Design the link between the unloaded end of a hoist's chain and the frame. In use it just hangs. When the chain has run out, it must swing up into line with the chain and hold the load. If the user keeps hauling, the force reaches 50 kN.

- Frame: two plates with their inner faces 42 mm apart. A 14 mm pin, pressed into your part, swings in both plates on 12 mm ends; its shoulders keep your part midway between them. Their lower edge is 17 mm below the pin's axis.
- Chain: last link of 8 mm wire, 27 mm wide, lying parallel to the plates.
- Bolt: 9.4 mm shank through that link, parallel to the pin. Its head is 16 mm across and 6 high, and 10 mm of thread stands out on the far side. It is fitted with the anchor hanging, and swings in between the plates with it.

A sleeve round a stay begins 10.6 mm to one side of the pin's axis. 4,000 a year, oily surroundings.

A fork with an eye does this in one piece. The bolt sits 34.6 mm from the pin, so its head hangs about 10 mm clear of the plates' edge and a spanner gets at it.

The thickness follows from the gap, of which each side has 21 mm, as the fork hangs midway. Half the fork and the thread make 10 + 10 = 20, which clears the plate by 1 mm; half the fork and the head make only 16. The slot is 10 mm wide for 8 mm wire and open at both sides, as the link is wider than the fork. It ends 16 mm past the bolt's axis; the link's end needs 12.7.

The width of 20 mm keeps the eye 0.6 mm from the sleeve round the stay. Beside the bolt the two cheeks leave 2 x 5 x 10.5 = 105 mm², or 480 MPa at 50 kN. Beside the pin 120 mm² gives 420 MPa. Mild steel would yield, so I take 42CrMo4, laser cut from plate, milled and tempered. The eye is ground last for the press fit.

The model, in CadQuery:

```python
"""Slack end anchor. The fork that takes the chain's last link. When the chain runs out, it swings up into line with it.

Drawn hanging, y up, z along the pin. The origin is on the bolt's axis, in the middle of the fork; the pin's axis is ANCHOR_L above it.
ANCHOR and ANCHOR_PIN_Y are the bolt's and the pin's places from the axis of the wheel that hauls the chain.
"""

import math
import cadquery as cq

LOAD_WIRE, LOAD_PITCH = 8, 24  # EN 818-7
LOAD_POCKETS = 4
SLACK_PAIRS = 6
ANCHOR_PAIRS = 4
SLACK_SAG = 35
SLACK_RISE = 75


def pitch_radii(wire, pitch, pockets):
    """How far the middles of the flat and of the upright links lie from a pocket wheel's axis."""
    flat, upright, turn = (pitch + wire) / 2, (pitch - wire) / 2, math.pi / pockets
    return (upright + flat * math.cos(turn)) / math.sin(turn), (flat + upright * math.cos(turn)) / math.sin(turn)


def polar(r, degrees):
    return cq.Vector(r * math.cos(math.radians(degrees)), r * math.sin(math.radians(degrees)))


LOAD_R = pitch_radii(LOAD_WIRE, LOAD_PITCH, LOAD_POCKETS)[1]
BOLT_D = 9.5
HOLDER_PIN = 14
ANCHOR_W, ANCHOR_T, ANCHOR_PIN_Y, ANCHOR_SLOT, ANCHOR_SLOT_L = 20, 20, -73, 10, 26
LINK_FLAT, LINK_UPRIGHT, PAIR = LOAD_PITCH + LOAD_WIRE, LOAD_PITCH - LOAD_WIRE, 2 * LOAD_PITCH
BOLT_IN_LINK = (LOAD_PITCH - BOLT_D) / 2
ANCHOR = (cq.Vector(LOAD_R, BOLT_IN_LINK - LINK_UPRIGHT - (SLACK_PAIRS - ANCHOR_PAIRS) * PAIR)
          + polar(LINK_FLAT, -SLACK_SAG) + polar(LINK_UPRIGHT, SLACK_RISE))
ANCHOR_L = ANCHOR_PIN_Y - ANCHOR.y

slot = (
    cq.Workplane("XY", origin=(0, -ANCHOR_W / 2, 0))
    .box(2 * ANCHOR_W, ANCHOR_SLOT_L, ANCHOR_SLOT, centered=(True, False, True))
)

anchor = (
    cq.Workplane("XY")
    .center(0, ANCHOR_L / 2)
    .slot2D(ANCHOR_L + ANCHOR_W, ANCHOR_W, 90)
    .extrude(ANCHOR_T / 2, both=True)
    .cut(slot)
    .faces(">Z")
    .workplane(origin=(0, 0, 0))
    .pushPoints([(0, 0)])
    .hole(BOLT_D)
    .pushPoints([(0, ANCHOR_L)])
    .hole(HOLDER_PIN)
)

result = anchor
```
